Deep in the bore of a milling spindle's shaft, a stack of disc springs needs something to stand on.

1. The shaft's bore is 36 mm. It ends, 393 mm from the open end, in a turned shoulder that narrows to 25 mm and is not hardened.
2. The first disc is 35.5 mm outside and touches with its outer 1 mm.
3. The force swings between 8.8 and 12.5 kN at each tool change, for one million changes.
4. An 18 mm bar slides through the middle, by 6.5 mm.
5. The whole turns at 12,000 rpm; the springs are greased once.
6. 400 a year.

The discs rock on their edge at every stroke and would wear into a soft shoulder that no grinding wheel reaches easily. So they stand on a loose washer of 42CrMo4, turned, hardened and ground on both faces.

It is 35.9 mm outside, to slide down the bore, and 6 mm thick. The disc's edge lies above the shoulder, so the washer is squeezed rather than bent.

The front edge has a 0.8 mm bevel that keeps clear of the corner of the bore. From 25 to 34.3 mm diameter 433 mm² still lie on the shoulder, or 29 MPa on average at 12.5 kN. But the disc presses at about 34.5 mm, so the load gathers at the rim of that face. If only its outer 1 mm bears, 105 mm², the shoulder takes about 120 MPa, half of the 235 MPa at which even mild steel yields. The rear edge is broken by only 0.2 mm, which leaves the disc its full track.

The 18.2 mm bore leaves the bar 0.1 mm a side. With the washer's own 0.05 mm in the shaft, the bar could stray by 0.15 mm, so it is not the washer that keeps it central. The gripper's collar does, which is screwed to the bar's front end and has 0.05 mm a side in the 25 mm bore.

The model, in build123d:

```python
"""Spring seat."""

from build123d import *

RUN = 0.05
EDGE = 0.5
SPRING_BORE = 36
ROOT_R = 0.6
SEAT_L = 6
BAR_D = 18
SPRING_SEAT = ([(SPRING_BORE - 2 * RUN, 0, 0.8), (SPRING_BORE - 2 * RUN, SEAT_L, 0.2)], [(BAR_D + 0.2, 0, EDGE), (BAR_D + 0.2, SEAT_L, EDGE)])


def section(outside, inside, roots=()):
    """Half the section of a turned piece; roots are the corners that have a radius."""
    corners = outside + inside[::-1]
    with BuildSketch(Plane.XZ) as half:
        Polygon(*[(d / 2, z) for d, z, *_ in corners], align=None)
        for d, z, size in [corner for corner in corners if len(corner) == 3]:
            chamfer(half.vertices().sort_by_distance((d / 2, z))[0], size)
        for d, z in roots:
            fillet(half.vertices().sort_by_distance((d / 2, z))[0], ROOT_R)
    return half.sketch


def turned(outside, inside):
    with BuildPart() as piece:
        revolve(section(outside, inside), Axis.Z)
    return piece.part


result = turned(*SPRING_SEAT)
```
